Two short walls close the ends of a balancing machine's sheet-metal casing, and one pattern should serve both. With two in each machine we need 120 a year.

The casing's long walls stand 797 mm apart inside and are 657 high. Each is of 1.5 mm sheet and has a flange at top and bottom that reaches 35 mm inward from its outer face. Your wall is welded between them, with its outer face at their ends. Measure from that face and from the wall's middle. The cast base below has M6 threads 20 mm in, at ±130. A flat 3 mm cover lies on top at 657 mm and is held by M4 screws, also 20 mm in at ±130.

The worst load is a 42 kg rotor set down on the cover at that end, 412 N. The workshop is dusty, at 5 to 40 °C.

One sheet of 1.5 mm DC01, cut by laser and folded to a pan, closes the end and brings its own welding edges. It is powder coated with the welded casing.

The face is 797 mm wide, to fit between the long walls. Returns of 20 mm at both sides lie flat on them for the weld. They are 651 mm high and stop 3 mm short of top and bottom, so they pass the long walls' flanges with 1.5 mm to spare.

Flanges of 35 mm at top and bottom carry the cover and stand on the base. They are 729 mm long, which leaves 0.5 mm to the neighbouring flange at each end.

Two holes of 7 mm below pass the M6 screws. Two of 5.4 above take M4 clinch nuts, as the sheet alone would hold two threads. All holes lie evenly about the middle, so the wall fits the other end when turned round.

CAD program (OpenSCAD, mm):

```openscad
// End wall.

$fn = 96;

CLINCH_HOLE = 5.4;  // M4
SHEET = 1.5;
BED_W = 800;
BASE_Z = 50;  // height of the levelling feet
BASE_H = 150;
DECK_Z = BASE_Z + BASE_H;
COVER_T = 3;
TOP_Z = DECK_Z + 660;
WALL_H = TOP_Z - COVER_T - DECK_Z;
WALL_FLANGE = 35;
WALL_RETURN = 20;
SCREW_INSET = 20;
END_TOP_SCREWS = [-130, 130];
END_FOOT_SCREWS = [-130, 130];
FOOT_HOLE = 7;

half = BED_W / 2 - SHEET;
eps = 0.01;

// Hole up through a sheet whose underside is at p.
module drill(p, d) {
    translate(p - [0, 0, eps])
        cylinder(d = d, h = SHEET + 2 * eps);
}

// Section of a sheet with its back on the y axis and a flange towards +x at
// each end, bent with an inside radius of t.
module folded(length, flange, t = SHEET) {
    module bend_centres() {
        translate([2 * t, 2 * t])
            square([flange, length - 4 * t]);
    }

    intersection() {
        difference() {
            offset(r = 2 * t) bend_centres();
            offset(r = t) bend_centres();
        }
        translate([-1, -1])
            square([flange + 1, length + 2]);
    }
}

difference() {
    union() {
        // back with the top and foot flanges
        rotate([90, 0, 0])
            linear_extrude(height = 2 * (BED_W / 2 - WALL_FLANGE - 0.5), center = true)
                folded(WALL_H, WALL_FLANGE);

        // back with the side returns
        translate([0, -half, 2 * SHEET])
            linear_extrude(height = WALL_H - 4 * SHEET)
                folded(2 * half, WALL_RETURN);
    }

    for (y = END_TOP_SCREWS)
        drill([SCREW_INSET, y, WALL_H - SHEET], CLINCH_HOLE);
    for (y = END_FOOT_SCREWS)
        drill([SCREW_INSET, y, 0], FOOT_HOLE);
}
```
